- Catches rain that runs off a sliding roof lid, and keeps it out of the machine below.
- Datum: the centre of a roof opening; x points forward.
- Keep 360 (x) by 450 mm free for a lift. A 2 mm thick curb will stand round that opening on the tray.
- Steel walls bound it at both sides at ±243 mm, and in front at x = 656.
- The lid's dripping front edge travels from x = 200 to x = 650.
- A lift carriage passes behind; its screw heads reach x = −252.
- A drain fitting of 12 mm bore sits at x = −212, 170 mm to the right of the centre.
- Wet most of the year; only its own weight and water to carry.
- 40 needed each year.

The lid's edge sweeps 450 mm, so a gutter under its shut position isn't enough; the tray must lie under the whole way. It runs from x = −240 to the front wall, 6 mm beyond the edge's last position, and fills the 486 mm between the side walls.

Three walls already exist, so the tray is welded to them and only the rear needs its own: an 18 mm upstand, one bend, 12 mm clear of the carriage's screw heads. I use 2 mm S235, laser-cut and folded, and powder coat it after welding, since the seams must be tight.

The opening is cut to 360 × 450. Beside the curb, 16 mm stays free on each side for water to reach the 12 mm drain hole at the rear. The floor has no fall of its own, so a film of water will stay; the coating has to be sound.

CAD program (build123d, mm):

```python
"""Drip tray. Reaches from behind the opening to the front beam, under all of the lid's way."""

from math import atan2, degrees, tan
from build123d import *

SKIN = 2
ROOF_X = 180
ROOF_Y = 225
BEAM = 660
BEAM_T = 4
JOIST_Y = (243, 340, 372)
CUT = Mode.SUBTRACT
UP = (0, 0, 1)


def both(half):
    return -half, half


def outline(points, r=0):
    face = Face(Wire.make_polygon([(x, y, 0) for x, y in points]))
    return face.fillet_2d(r, face.vertices()) if r else face


def pad(points, z, r=0, on=Plane.XY, mode=Mode.ADD):
    """Extrudes an outline, with corners of radius r, between two heights over a plane."""
    extrude(on.offset(min(z)) * outline(points, r), amount=abs(z[1] - z[0]), dir=on.z_dir, mode=mode)


def slab(x, y, z, r=0, on=Plane.XY, mode=Mode.ADD):
    pad([(x[0], y[0]), (x[1], y[0]), (x[1], y[1]), (x[0], y[1])], z, r, on, mode)


def rounds(d, places, z, on=Plane.XY, mode=Mode.ADD):
    """Round bosses, or bores, between two heights over a plane."""
    add([Solid.make_cylinder(d / 2, abs(z[1] - z[0]), Plane(on.from_local_coords((x, y, min(z))), on.x_dir, on.z_dir)) for x, y in places], mode=mode)


def fold(path, t, spans, on=Plane.XY):
    """Sheet folded along a path, with bends of inside radius t. It lies left of the path, or right if t is negative.
    spans: from where to where it reaches along the bends, once for all or at each point."""
    points = [Vector(*p) for p in path]
    spans = spans if isinstance(spans, list) else [spans] * len(path)
    runs = [(b - a).normalized() for a, b in zip(points, points[1:])]
    turns = [0, *(atan2(a.cross(b).Z, a.dot(b)) for a, b in zip(runs, runs[1:])), 0]
    radii = [abs(t) * (2 if turn * t > 0 else 1) for turn in turns]
    setbacks = [r * tan(abs(turn) / 2) for r, turn in zip(radii, turns)]
    ends = []
    for k, span in enumerate(spans):
        beside = [[s + (o - s) * setbacks[k] / (points[j] - points[k]).length for s, o in zip(span, spans[j])] for j in (k - 1, k + 1) if 0 <= j < len(path)]
        ends.append((max(b[0] for b in beside), min(b[1] for b in beside)))
    solids, z = [], Vector(UP)
    for k, run in enumerate(runs):
        a, b, left = points[k] + run * setbacks[k], points[k + 1] - run * setbacks[k + 1], z.cross(run)
        (a0, a1), (b0, b1), turn = ends[k], ends[k + 1], turns[k + 1]
        solids.append(Solid.extrude(Face(Wire.make_polygon([a + z * a0, b + z * b0, b + z * b1, a + z * a1])), left * t))
        if abs(turn) > 1e-6:
            edge, hand = Face(Wire.make_polygon([b + z * b0, b + z * b1, b + z * b1 + left * t, b + z * b0 + left * t])), turn / abs(turn)
            solids.append(Solid.revolve(edge, degrees(abs(turn)), Axis(b + left * radii[k + 1] * hand, z * hand)))
    add([on * solid for solid in solids])


WEB = BEAM - BEAM_T
TRAY_X = 240
TRAY_DRAIN = (-212, -170)

with BuildPart() as p:
    fold([(-TRAY_X, 18), (-TRAY_X, 0), (WEB, 0)], SKIN, both(JOIST_Y[0]), Plane.XZ)
    slab(both(ROOF_X), both(ROOF_Y), (0, SKIN), 2, mode=CUT)
    rounds(12, [TRAY_DRAIN], (0, SKIN), mode=CUT)

result = p.part
```
